This is the base of the vehicle's main electronics housing, and every cable enters through it. It works at 300 m, so 30 bar presses from outside.

Datum: centre of the underside, z up into the housing. Below is a plastic deck, 15 thick, with a 150 hole and four M6 screws on a radius of 91.5, at 45° and every 90°. Above sits a can with a bore of 150 and six M5 screws on the same radius, at 0° and every 60°.

Fourteen device sockets (7/16-20 UNF, 19 across flats, 16 of thread) point down. Their tails rise through slots in a circuit board, evenly spaced on a radius of 57, the first at 102.9°. The tether socket, 24 across flats with the same thread, is in the centre. Board pillars with M4 studs stand at (±20, ±37). Find room for a relief valve with that thread, an M6 zinc anode 24 across and an earth screw. Forty a year.

The tether hole at the centre of a flat disc sets the thickness. Over a radius of 75, a plain 16 mm plate sees 1.24 x 3 x 75² / 16² = 82 MPa. The hole about doubles that to 163, against 276 for 6061-T6. Sixteen also gives the sockets their full thread.

On a radius of 57 the sockets stand 25.4 apart in a straight line. Their hexagons are 21.9 over the corners, so they clear. Relief valve and anode fit between that ring and the tether socket.

A spigot 149.9 across and 18 high enters the can. It has two grooves, 3.9 wide, which squeeze 3 mm O-rings to 2.4, or 20%. The second ring backs up the first.

The deck's M6 threads are blind and lie outside the seals, so they can't leak inward. The lid is turned from a billet, drilled and tapped, then hard-anodised, with bare metal left under the anode and the earth lug and in the six M5 threads. Those screws, with their heads on bare metal too, tie the aluminium can to the lid's earth and anode; the coating would insulate it.

The part in CadQuery (millimetres):

```python
"""Pod lid."""

from math import cos, radians, sin
import cadquery as cq

POD_R = 100
POD_BORE_R = 75
POD_LID_T = 16
POD_SCREW_R = 91.5
PORT_R = 57
PILLAR_AT = (20, 37)
PORT_USE = {  # round the lid from aft, by starboard: (amps, fuse)
    "outer lamp": (0.32, 1), "inner lamp": (0.32, 1), "tilt": (0.15, 1), "probes": (0.05, 1), "starboard bow": (6.3, 10), "starboard stern": (6.3, 10), "heave": (6.3, 10),
    "skid": (6, 10), "port stern": (6.3, 10), "port bow": (6.3, 10), "grabber": (0.5, 2), "navigation": (0.05, 1), "sonar": (0.1, 1), "camera": (0.1, 1),
}
POD_ANODE_AT = (0, -30)
POD_EARTH_AT = (-34, 0)
POD_RELIEF_AT = (31, 0)
UNF_D = 11.11
PITCHES = {4: 0.7, 6: 1}
CORNERS = ((-1, -1), (1, -1), (1, 1), (-1, 1))


def polar(radius, angle, centre=(0, 0)):
    return centre[0] + radius * cos(radians(angle)), centre[1] + radius * sin(radians(angle))


def corners(half):
    return [(i * half[0], j * half[1]) for i, j in CORNERS]


PORT_ANGLES = [90 + (k + 0.5) * 360 / len(PORT_USE) for k in range(len(PORT_USE))]
PORTS_AT = [polar(PORT_R, angle) for angle in PORT_ANGLES]


def turned(*points):
    """A body of revolution about z through (r, z)."""
    return cq.Workplane("XZ").polyline(points).close().revolve(360, (0, 0), (0, 1))


def groove(z, width, floor_r, mouth_r):
    return turned((floor_r, z - width / 2), (mouth_r, z - width / 2), (mouth_r, z + width / 2), (floor_r, z + width / 2))


def tapped(way, d, depth):
    """A blind thread, drilled three pitches deeper."""
    drill = round(d - PITCHES[d] + 0.01, 1)
    deep = depth + 3 * PITCHES[d]
    return turned(
        (0, 0), (d / 2, 0), (d / 2, way * depth), (drill / 2, way * depth),
        (drill / 2, way * deep), (0, way * (deep + 0.3 * drill)),
    )


def can_screws():
    return [polar(POD_SCREW_R, 60 * k) for k in range(6)]


POD_SEALS = (POD_LID_T + 5.5, POD_LID_T + 12.5)

r, t = POD_BORE_R - 0.05, POD_LID_T
part = turned((0, 0), (POD_R - 1, 0), (POD_R, 1), (POD_R, t), (r, t), (r, t + 17), (r - 0.6, t + 18), (r - 6, t + 18), (r - 6, t), (0, t))
for z in POD_SEALS:
    part = part.cut(groove(z, 3.9, POD_BORE_R - 2.4, POD_BORE_R))
part = part.cut(cq.Workplane("XY").pushPoints([(0, 0), POD_RELIEF_AT, *PORTS_AT]).circle(UNF_D / 2).extrude(t))
part = part.cut(cq.Workplane("XY").pushPoints(can_screws()).circle(5 / 2).extrude(t))  # M5
for x, y in (*corners(PILLAR_AT), POD_EARTH_AT):
    part = part.cut(tapped(-1, 4, 7.5).translate((x, y, t)))
for at in (POD_ANODE_AT, *[polar(POD_SCREW_R, 45 + 90 * k) for k in range(4)]):
    part = part.cut(tapped(1, 6, 8 if at == POD_ANODE_AT else 10).translate((*at, 0)))

result = part
```
